Fine dust must stay out of a ball guide whose channel-shaped table slides over it. One wiper sits at each end of the guide, standing still while the table passes at up to 500 mm/s.

Take the ball centres' height and the channel's mid-plane as datums.

- Channel: 25 mm wide, with 0.5 mm radii in its upper corners, roof 4 mm up, pierced by 8 mm holes with sharp edges.
- Raceways in both walls: close to a 3 mm round, centred at ±12.25 mm. Along the bottom of each runs a relief for the grinding wheel, 1.2 mm wide, which reaches 2.2 mm from the raceway's centre.
- Fixed surface below: 3.5 mm down.
- Backing: a steel plate, 23 × 6 × 0.5 mm, to which the wiper is permanently joined.
- The plate rests on two bosses, 3.8 mm across and 0.7 mm high, at ±3.3 mm; the wiper fills the gap around them.
- Grease is present.
- Both wipers together may drag 2 N at most, since the slide must still move at low air pressure.

Make 12,000 a year.

The wiper has to follow two walls and two grooves with very little force, so it is nitrile, which stands grease, pressed and bonded on to the steel plate in the mould.

Its outline is the channel's, 0.05 mm larger at each wall, with a round lobe that reaches into each raceway by the same amount. A full-thickness edge would be stiff, so the 0.8 mm pad thins to 0.25 mm at the rim, over a width of 0.7 mm, and bends there. For this edge alone, I estimate about 1 N of drag for the pair.

A round lobe alone would leave the relief in each raceway open. The lobe ends 1.55 mm from the raceway's centre and the relief at 2.2 mm, so dust could pass through a gap 0.65 mm deep and 1.2 mm wide. Each lobe therefore has a tab 1.3 mm wide and 0.25 mm thick, flush with the face that bears the plate, reaching 2.25 mm from the raceway's centre. Each tab adds 1.6 mm to the 8 mm or so of edge that wipes its wall and raceway, about a fifth, so I expect about 1.2 N of drag for the pair in all, which is to be tested.

The top edge stays 0.2 mm below the roof. If it touched, the edges of the 8 mm holes would cut it at every stroke. Below, 0.3 mm is left to the fixed surface. Fine dust can drift through both gaps, so the wiper alone does not keep it out: it holds back only what lies on the walls and raceways. Where the air carries fine dust, the slide must have a cover or bellows over it. No wiper can cure this, since the 8 mm holes let dust in from above as well. Whether the slide gets a cover, or is sold only for air without fine dust, is for the lead engineer to choose.

Holes of 4 mm clear the bosses. The pad is 0.1 mm thicker than the bosses are high, so the plate squeezes it tight and dust cannot pass behind.

CAD program (CadQuery, mm):

```python
"""Scraper lip. It thins to an edge that wipes the walls and raceways of the table, and clears the roof with its holes.

x runs across the channel from its mid-plane, y up from the ball centres' height; the steel plate lies on the face at z = 0.8.
"""

import cadquery as cq

HEIGHT = 30
BODY_H = 17
TABLE_H = 12.5
TABLE_Z = HEIGHT - TABLE_H
CHANNEL_W, CHANNEL_H, CHANNEL_R = 25, 7, 0.5
BLOCK_W = 24
BLOCK_H = 7
BALL_D = 3
BALL_Y, BALL_Z = (BLOCK_W + CHANNEL_W) / 4, BODY_H + BLOCK_H / 2
RELIEF_W, TABLE_RELIEF = 1.2, 2.2  # run-out for the wheel along each raceway, and its reach from the balls' centres
COVER_SCREW_Y = 3.3
PAD_T = 0.8
PAD_BELOW = 3.2
PAD_HOLE = 4
ROOF_GAP = 0.2
PAD_H = PAD_BELOW + TABLE_Z + CHANNEL_H - ROOF_GAP - BALL_Z
LIP_T, LIP_TAPER, LIP_BITE = 0.25, 0.7, 0.05  # the flat at the lip's edge, the width over which it thins, and how far it is bent
UP = (True, True, False)
SIDES = (-1, 1)

wide, r, slope = CHANNEL_W + 2 * LIP_BITE, BALL_D / 2 + LIP_BITE, PAD_T - LIP_T

outline = (
    cq.Workplane("XY", origin=(0, -PAD_BELOW, 0))
    .box(wide, PAD_H, PAD_T, centered=(True, False, False))
    .edges("|Z")
    .fillet(CHANNEL_R)
)
lip = (
    cq.Workplane("XZ", origin=(0, -PAD_BELOW, 0))
    .polyline([
        (-wide / 2 + LIP_TAPER, 0),
        (wide / 2 - LIP_TAPER, 0),
        (wide / 2, slope),
        (wide / 2, PAD_T),
        (-wide / 2, PAD_T),
        (-wide / 2, slope),
    ])
    .close()
    .extrude(-PAD_H)
    .intersect(outline)
)

raceway = (
    cq.Workplane("XZ")
    .polyline([(0, 0), (r - LIP_TAPER, 0), (r, slope), (r, PAD_T), (0, PAD_T)])
    .close()
    .revolve(360, (0, 0), (0, 1))
)
tab = cq.Workplane("XY", origin=(0, 0, slope)).box(
    2 * (TABLE_RELIEF + LIP_BITE), RELIEF_W + 2 * LIP_BITE, LIP_T, centered=UP
)  # its outer end is the tab that fills the relief
for side in SIDES:
    lip = lip.union(raceway.translate((side * BALL_Y, 0, 0)))
    lip = lip.union(tab.translate((side * BALL_Y, 0, 0)))

result = (
    lip.faces(">Z")
    .workplane(origin=(0, 0, PAD_T))
    .pushPoints([(side * COVER_SCREW_Y, 0) for side in SIDES])
    .hole(PAD_HOLE)
)
```
